Two sprung arms on a remote clamp a phone by its edges, and each needs a pad at its tip: 400,000 a year. Datum: x along the arm from the pad's middle, y toward the phone side, z toward the remote's face.

The arm pivots at (52.1, 8.1). Its channel leaves room for the pad from z 1.3 to 10.85, about 9 mm along x. The wall behind the pad leans from y 1.1 at the bottom to y 1.5 at a knee at z 7.3, then more steeply to y 2.7 at the top. Nothing limits it toward the phone up to y 12.

Phones are up to 8 mm thick. As the arms open from a 65 mm phone to a 165 mm one, the phone's edge turns about 30° either way from square to y. The pad presses with 3 to 4 N. It must not scratch the phone or let it slide, and it must stop it tipping out.

A flat pad would touch a phone squarely at only one opening and dig in with a corner at the others. I make the gripping face part of a round spool instead, so the edge meets the same profile wherever it touches.

The spool's axis is at y 3.8. Its groove has a radius of 3.8 mm at the floor and 6.3 at the rims. Cut to 9 mm wide, the rims still cover 45° either way, more than the 30° needed.

Across its height the groove is a V with 45° flanks, 2.5 mm deep, 8.55 wide at the mouth and 3.55 at the floor. Phones of different thickness centre themselves, and the flanks stop them tipping out. A square-edged 8 mm phone enters only 0.3 mm, so there the soft material's friction matters most.

TPE gives that friction, doesn't scratch, and moulds like the hard plastics. The back is a solid block shaped to the leaning wall, which gives cement a full face.

The part in build123d (millimetres):

```python
"""Holder jaw. A soft V groove, curved so that it meets a phone's edge at every opening; it lies about x = 0"""

import functools
from math import radians, tan
from build123d import *

CASE = [(26, 0, 110), (61.6, 5.2, 3.2), (65.2, 32, 90), (62.4, 57.2, 4), (45.5, 61.8, 3), (40, 60.6, 3)]
FACE = [(26, 2, 110), (59.4, 6.8, 3.2), (62.8, 32, 90), (60, 54.8, 4), (45.5, 58.2, 3), (38.5, 55, 3)]
FACE_KNEE = 7.6
FACE_Z = 12.2
FACE_SAG = 3.8
FACE_ROUND = 2
HOLDER_WALL = 1
JAW, JAW_R, JAW_RIM, JAW_W, JAW_Z = (6.2, 3.8), 3.8, 6.3, 9, (1.3, 10.85)


def sketch(points, at=Plane.XY):
    """A polygon; a third number rounds that corner."""
    with BuildSketch(at) as face:
        Polygon(*[p[:2] for p in points], align=None)
        for x, y, radius in (p for p in points if len(p) > 2):
            fillet(face.vertices().sort_by_distance((x, y, 0))[0], radius)
    return face.sketch


def both(half):
    """A whole outline from its half at +x."""
    return half + [(-p[0], *p[1:]) for p in half[::-1] if p[0]]


def rect(x0, x1, y0, y1, radius=0):
    return [(x, y, radius) if radius else (x, y) for x, y in ((x0, y0), (x1, y0), (x1, y1), (x0, y1))]


def inset(points, by):
    """The outline with every side moved inward."""
    sense = 1 if sum(a[0] * b[1] - b[0] * a[1] for a, b in zip(points, points[1:] + points[:1])) > 0 else -1
    moved = []
    for a, b, c in zip(points[-1:] + points[:-1], points, points[1:] + points[:1]):
        m, n = (Vector(p[1] - q[1], q[0] - p[0]).normalized() * sense for p, q in ((a, b), (b, c)))
        shift = (m + n) * (by / (1 + m.dot(n)))
        convex = m.cross(n).Z * sense > 0
        moved.append((b[0] + shift.X, b[1] + shift.Y, *(max(r - by if convex else r + by, 0.3) for r in b[2:])))
    return moved


def stack(levels, at=Plane.XY, mode=Mode.ADD, ruled=True):
    """A loft through (height, outline) levels."""
    return loft([sketch(points, at.offset(z)) for z, points in levels], ruled=ruled, mode=mode)


def prism(points, z0, z1, draft=0.0, at=Plane.XY, mode=Mode.ADD):
    """The outline at z0, drawn to z1 and narrowing by the draft angle."""
    if draft:
        return stack([(z0, points), (z1, inset(points, abs(z1 - z0) * tan(radians(draft))))], at, mode)
    return extrude(sketch(points, at.offset(z0)), z1 - z0, dir=at.z_dir, mode=mode)


def turned(profile, place=(0, 0), mode=Mode.ADD, at=Plane.XY):
    """A profile of (radius, height) revolved about the plane's normal through a place."""
    centre = at.from_local_coords(place)
    return revolve(sketch(profile, Plane(centre, at.x_dir, -at.y_dir)), Axis(centre, at.z_dir), mode=mode)


KEEP = Mode.INTERSECT
FRONT = Plane.XZ                                             # sketches in x, z; heights along -y


@functools.cache
def front_skin(wall=0.0):
    """The front shell and the holder arms as one body; with a wall, the room in it."""
    case, face = inset(both(CASE), wall), inset(both(FACE), wall * 1.1)
    with BuildPart() as body:
        stack([(-bool(wall), case), (FACE_KNEE - wall / 3, inset(case, 0.5)), (FACE_Z + 0.3 - wall / 3, face)])
        with BuildSketch(FRONT.offset(5)):
            with BuildLine():
                edge = FACE_Z - wall - FACE_SAG
                ThreePointArc((-70, edge), (0, FACE_Z - wall), (70, edge))
                Polyline((70, edge), (70, -5), (-70, -5), (-70, edge))
            make_face()
        extrude(amount=-75, mode=KEEP)
        if not wall:
            fillet(max(body.faces(), key=lambda f: f.normal_at().Z * f.area).edges(), FACE_ROUND)
    return body.part


(low, high), flank, y = JAW_Z, JAW_RIM - JAW_R, JAW[1]
with BuildPart() as jaw:
    turned([(0, low), (JAW_RIM, low), (JAW_RIM, low + 0.5), (JAW_R, low + 0.5 + flank), (JAW_R, high - 0.5 - flank),
            (JAW_RIM, high - 0.5), (JAW_RIM, high), (0, high)], (0, y))
    prism(rect(-JAW_W / 2, JAW_W / 2, 0, y + 0.5), low, high)
    prism(rect(-JAW_W / 2, JAW_W / 2, 0, 12), low, high, mode=KEEP)
    add(front_skin(HOLDER_WALL), mode=KEEP)

result = jaw.part
```
